In the hip drive of an exoskeleton, this part shuts the grease into a strain wave gear and carries the outer ring of its input shaft's bearing. The datum is the outer face of the gear's fixed ring, in a housing bore of 85 mm. From that face a pilot of 67 mm stands out by 2, and twelve M4 screws on a 75 mm circle pass through into the housing. The bearing, 10 × 19 × 5 mm, lies 1 to 6 mm out from the face, and a pulley turns 7.5 mm out. On the same circle, between the screws, the part must hold an M5 screw at −15°, which clamps a belt idler with 5 N m, and two M3 cover posts at ±135°. Angles run anticlockwise as seen from the gear, from an M4 screw at 0°. The belt pulls the shaft sideways with about 200 N. 200 are needed a year.

Only 7.5 mm lies between gear and pulley, so the plate is 7 mm thick and nothing may stand out of it. The M4 heads sink 4 mm into counterbores and end flush, and the pulley clears the face by 0.5 mm.

The 67 mm bore centres the plate on the gear's pilot. It is 2.2 mm deep, so that the faces meet before the pilot bottoms. The rim is 84.8 mm across and stays free in the housing, which avoids centring the plate twice. Inside, the floor is thinned to 2 mm round a 24 mm hub. The hub holds the bearing in a 19 mm seat, against a 1 mm lip on the pulley's side.

The idler's M5 thread decides the material. Tightened to 5 N m it pulls with about 5 kN, so it runs through the full 7 mm, in 7075. It sits midway between two M4 screws, where over 3 mm of metal remains on either side. Bore, seat and holes are milled, and the plate is anodised.

The part in build123d (millimetres):

```python
"""Gear plate, hip. Z runs from the pulley toward the gear, whose face, the datum, lies at Z = 6."""

import math
from collections import namedtuple
from build123d import *

WEB_Z = -1
Gear = namedtuple("Gear", "d pilot pilot_l circle first screw spline_z cup_r boss boss_bore cup_circle cup_screw wave_hub wave_bore wave_flat output_circle dowel_r sunk")
KNEE_GEAR = Gear(d=70, pilot=54, pilot_l=3, circle=62, first=15, screw=3, spline_z=(6, 13.5), cup_r=25, boss=33, boss_bore=16, cup_circle=24, cup_screw=5,
                 wave_hub=20, wave_bore=9, wave_flat=3.9, output_circle=34, dowel_r=20, sunk=0)  # strain wave set of size 20
HIP_GEAR = Gear(d=85, pilot=67, pilot_l=2, circle=75, first=0, screw=4, spline_z=(1, 11), cup_r=31.2, boss=40, boss_bore=20, cup_circle=30, cup_screw=6,
                wave_hub=26, wave_bore=11, wave_flat=4.8, output_circle=40, dowel_r=21.5, sunk=5)  # size 25, whose belt is sunk toward the wearer
GEAR_SCREW_Z = 3
HIP_IDLER_ANGLE = -15
KNEE_IDLER = (45, -9)
HIP_STANDOFF_ANGLE = 135
KNEE_STANDOFF = (-12, 21)
BEARING_D = 19
BEARING_W = 5
INPUT_BEARING_Z = 0
LEAD_IN = 0.5
CLEARANCE = {2: 2.4, 2.5: 2.9, 3: 3.4, 4: 4.5, 5: 5.5, 6: 6.6}
COUNTERBORE = {2: 4.2, 3: 6, 4: 8, 5: 9.5, 6: 11}
CUT, CENTRE = Mode.SUBTRACT, [(0, 0)]


def sin(degrees):
    return math.sin(math.radians(degrees))


def cos(degrees):
    return math.cos(math.radians(degrees))


def polar(radius, angle, x=0, y=0):
    return x + radius * cos(angle), y + radius * sin(angle)


def bolt_circle(d, count, start=0, x=0):
    return [polar(d / 2, start + 360 * k / count, x) for k in range(count)]


def both_sides(x, y):
    return [(x, -y), (x, y)]


def rounds(d, z0, z1, at=CENTRE, plane=Plane.XY, mode=Mode.ADD):
    with Locations(*[plane.location * Pos(x, y, (z0 + z1) / 2) for x, y in at]):
        Cylinder(d / 2, abs(z1 - z0), mode=mode)


def holes(d, z0, z1, at=CENTRE, plane=Plane.XY):
    rounds(d, z0, z1, at, plane, CUT)


def lead_ins(d, z, way, at=CENTRE, plane=Plane.XY, size=LEAD_IN):
    """Chamfers the mouths, at z, of holes that run toward way (1 or -1)."""
    with Locations(*[plane.location * Pos(x, y, z + way * size / 2) for x, y in at]):
        Cone(*(d / 2 + size, d / 2)[::way], size, mode=CUT)


def screw_seats(d, z0, seat, z1, at, plane=Plane.XY):
    """Counterbores from z0 to the seat, and clearance holes on to z1."""
    holes(COUNTERBORE[d], z0, seat, at, plane)
    holes(CLEARANCE[d], seat, z1, at, plane)


STANDOFFS = {HIP_GEAR: both_sides(*polar(HIP_GEAR.circle / 2, HIP_STANDOFF_ANGLE)), KNEE_GEAR: both_sides(*KNEE_STANDOFF)}
IDLER_SCREW = {HIP_GEAR: polar(HIP_GEAR.circle / 2, HIP_IDLER_ANGLE), KNEE_GEAR: KNEE_IDLER}


def gear_screws(gear):
    return bolt_circle(gear.circle, 12, gear.first)


gear = HIP_GEAR
floor = 2
threads = [(5, IDLER_SCREW[HIP_GEAR])]

top, seat_top = gear.spline_z[0] + gear.sunk, INPUT_BEARING_Z + BEARING_W
with BuildPart() as plate:
    rounds(gear.d - 0.2, WEB_Z, top)
    holes(gear.pilot, top - gear.pilot_l - 0.2, top)
    holes(gear.pilot - 2.5, WEB_Z + floor, top)
    lead_ins(gear.pilot, top, -1)
    rounds(BEARING_D + 5, WEB_Z, seat_top)
    holes(BEARING_D, INPUT_BEARING_Z, seat_top)
    lead_ins(BEARING_D, seat_top, -1)
    holes(BEARING_D - 2.5, WEB_Z, INPUT_BEARING_Z)
    screw_seats(gear.screw, WEB_Z, GEAR_SCREW_Z, top, gear_screws(gear))
    holes(3, WEB_Z, top, STANDOFFS[gear])
    for d, at in threads:
        holes(d, WEB_Z, top, [at])

result = plate.part
```
